- The body of a caster wheel under a 10 t cart. It carries a press-on tyre outside and turns on a fixed axle.
- Datum: the wheel's axis and mid-plane.
- Tyre: steel band 68 mm wide, nominal bore 280 mm, made 0.1 to 0.3 mm under size. It must grip by 0.2 to 0.4 mm.
- Two sealed ball bearings, 110 mm outside and 27 wide, their outer faces level with the wheel's faces. The outer rings turn with the wheel. A 14 mm sleeve of 62 mm outside diameter keeps the inner rings apart.
- Load: 17 kN radial, up to 23 rpm running straight, with side scrub when the caster swings.
- The neighbouring wheel runs 5 mm away.
- Dusty floors. Quantity: 240 a year.

The tyre and the bearings fix the two working diameters; the metal between them is mine. A solid disc would be heavy and slow to hollow out, so the core is sand-cast steel with a 22 mm web between a 150 mm hub and a rim 18 mm thick. The hollows have 4° of draft and 12 mm fillets, so the pattern draws cleanly. At 240 a year a pattern pays.

Turning then finishes the parts that fit. The tyre seat is 280.1 mm, which gives the grip asked for. Its first 14 mm is relieved to 279.2, so the band starts square before it bites.

The bearing seats are bored to 109.97 mm, a press fit because the outer rings turn under load. Each is 27 mm deep. Between them stays a shoulder 14 mm wide with a 98 mm bore, as long as the sleeve, so tightening the axle doesn't load the balls sideways. The hub keeps 20 mm of wall round the bearings.

CAD program (build123d, mm):

```python
"""Caster wheel core."""

import math
from build123d import *

CORE_D = 280
TYRE_PRESS = 0.1
TYRE_LEAD = 14
RIM_D = 244
TWIN_W = 68
TWIN_HUB = 150
TWIN_WEB = 22
BALL_OD = 110
BALL_W = 27
CUT = Mode.SUBTRACT


def spun(*points):
    """A solid of revolution about Z through (r, z) points."""
    with BuildPart() as solid:
        with BuildSketch(Plane.XZ):
            Polygon(*points, align=None)
        revolve(axis=Axis.Z)
    return solid.part


def wheel_dishes(width, hub, web):
    """The two drafted hollows between hub and rim."""
    half, draft = width / 2, math.tan(math.radians(4))
    lean, past = (half - web / 2) * draft, 10 * draft
    with BuildPart() as dishes:
        with BuildSketch(Plane.XZ) as section:
            Polygon((hub / 2 - past, half + 10), (hub / 2 + lean, web / 2), (RIM_D / 2 - lean, web / 2), (RIM_D / 2 + past, half + 10), align=None)
            fillet(section.vertices().group_by(Axis.Y)[0], 12)
            mirror(about=Plane.XZ)
        revolve(axis=Axis.Z)
    return dishes.part


def wheel_blank(bore, width):
    """The rim starts with a land that leads the tyre onto its seat."""
    a, seat, land, half = bore / 2, (CORE_D + TYRE_PRESS) / 2, CORE_D / 2 - 0.4, width / 2
    return spun((a + 1, -half), (seat - 1, -half), (seat, 1 - half), (seat, half - TYRE_LEAD), (land, half - TYRE_LEAD + 2), (land, half - 1), (land - 1, half), (a + 1, half), (a, half - 1), (a, 1 - half))


half, seat, r = TWIN_W / 2, TWIN_W / 2 - BALL_W, BALL_OD / 2 - 0.015
with BuildPart() as core:
    add(wheel_blank(BALL_OD - 12, TWIN_W))
    add(wheel_dishes(TWIN_W, TWIN_HUB, TWIN_WEB), mode=CUT)
    for way in (1, -1):  # seats of a 6310, N7
        add(spun((0, way * seat), (r, way * seat), (r, way * (half - 1)), (r + 1, way * half), (0, way * half)), mode=CUT)

result = core.part
```
